This cover closes the control box of an adjustable bed, which hangs upside down under the seat board, so the cover faces the floor. Taking the centre of the base plate's inner face as datum, the plate is 96 x 132 mm with 7 mm corners, and the 86 x 122 x 1.6 mm circuit board stands 6 mm off it on four screw posts at 74 x 92 mm centres, with parts up to 22 mm tall. At one short end four plugs enter at -27, -9, 9 and 26 mm across, and at the other a single one at -26, each needing an opening 11 mm wide up to 23 mm from the plate; the box may reach 70 mm below the seat, must resist fire and let a little heat out, and 20,000 are needed a year.

I mould the cover in flame-retardant ABS, with 2.5 mm walls and 1° of draft, as one cup that lifts straight off its core. It is 34 mm high, which leaves 23.9 mm over the circuit board for the 22 mm parts.

Four screw wells reach down from the top until they stand on the board. One screw in each then holds cover, board and base together, so the board needs no screws of its own. The wells widen toward their open ends, and a 2 mm floor takes the screw head.

The plug openings are notches that run out through the rim, so they need no side cores in the mould. They narrow from 14 mm at the rim to 11.5 at 24 mm height. The tongues left between them are only 3 to 4 mm wide at the rim.

Seven slots of 40 x 3 mm let cool air in, and the warm air rises and leaves by the plug notches, which stay open next to the plate. The slots face the floor, so spills and dust don't fall in.

CAD program (FreeCAD, mm):

```python
"""Box cover. A notch in the rim for each socket, and vents in the top."""

import math

import FreeCAD as App
import Part
from FreeCAD import Vector

BOX_SIZE = (96, 132, 34)
BOX_WALL, BOX_DRAFT, BOSS_H, WELL_R, WELL_FLOOR, NOTCH = 2.5, 1, 6, 3.2, 2, (12, 24)
PCB_SIZE, PCB_SCREWS = (86, 122, 1.6), (74, 92)
MOTOR_SOCKETS = (-27, -9, 9)
SUPPLY_SOCKET = 26
BATTERY_SOCKET = -26


def box_outline(inset, z):
    """The box's rounded outline at height z, moved in by inset."""
    width, length, _ = BOX_SIZE
    x, y, r = width / 2 - inset, length / 2 - inset, 7 - inset
    cx, cy = x - r, y - r
    up = Vector(0, 0, 1)
    return Part.Wire([
        Part.makeLine(Vector(x, -cy, z), Vector(x, cy, z)),
        Part.makeCircle(r, Vector(cx, cy, z), up, 0, 90),
        Part.makeLine(Vector(cx, y, z), Vector(-cx, y, z)),
        Part.makeCircle(r, Vector(-cx, cy, z), up, 90, 180),
        Part.makeLine(Vector(-x, cy, z), Vector(-x, -cy, z)),
        Part.makeCircle(r, Vector(-cx, -cy, z), up, 180, 270),
        Part.makeLine(Vector(-cx, -y, z), Vector(cx, -y, z)),
        Part.makeCircle(r, Vector(cx, -cy, z), up, 270, 360),
    ])


def box_shell(inset):
    """The control box's outside, or the room within its wall."""
    height = BOX_SIZE[2] - inset
    draft = height * math.tan(math.radians(BOX_DRAFT))
    body = Part.makeLoft([box_outline(inset, 0), box_outline(inset + draft, height)], True, True)
    top_edges = [edge for edge in body.Edges if edge.BoundBox.ZMin > height / 2]
    return body.makeFillet(4 - inset, top_edges)


def screw_places(z):
    """The four screw positions at height z."""
    dx, dy = PCB_SCREWS
    return [Vector(x, y, z) for x in (-dx / 2, dx / 2) for y in (-dy / 2, dy / 2)]


def wells(wall):
    """The cover's four screw wells, or with no wall the room in them. They stand on the circuit board."""
    floor = BOSS_H + PCB_SIZE[2] + (0 if wall else WELL_FLOOR)
    return [
        Part.makeCone(WELL_R + wall, WELL_R + wall + 0.4, BOX_SIZE[2] - floor - wall, place)
        for place in screw_places(floor)
    ]


def notch(x, way):
    """The room for a socket at x, from the middle out through the end wall."""
    width, height = NOTCH
    bottom = (width + 2) / 2
    top = bottom - height / math.tan(math.radians(87))
    outline = Part.makePolygon([
        Vector(x - bottom, 0, 0),
        Vector(x + bottom, 0, 0),
        Vector(x + top, 0, height),
        Vector(x - top, 0, height),
        Vector(x - bottom, 0, 0),
    ])
    return Part.Face(outline).extrude(Vector(0, way * BOX_SIZE[1], 0))


def vent(y, length, width):
    """A round-ended slot through the top."""
    r, z = width / 2, BOX_SIZE[2]
    cx = length / 2 - r
    up = Vector(0, 0, 1)
    outline = Part.Wire([
        Part.makeLine(Vector(-cx, y - r, z), Vector(cx, y - r, z)),
        Part.makeCircle(r, Vector(cx, y, z), up, -90, 90),
        Part.makeLine(Vector(cx, y + r, z), Vector(-cx, y + r, z)),
        Part.makeCircle(r, Vector(-cx, y, z), up, 90, 270),
    ])
    return Part.Face(outline).extrude(Vector(0, 0, -BOX_WALL))


cover = box_shell(0).cut(box_shell(BOX_WALL))
for places, way in (((*MOTOR_SOCKETS, SUPPLY_SOCKET), 1), ((BATTERY_SOCKET,), -1)):
    cover = cover.cut([notch(x, way) for x in places])
cover = cover.fuse(wells(1.5)).cut(wells(0))

screw_holes = [Part.makeCylinder(1.6, BOX_SIZE[2], place) for place in screw_places(0)]
vents = [vent(12 * i, 40, 3) for i in range(-3, 4)]

result = cover.cut(screw_holes).cut(vents)
Part.show(result)
```
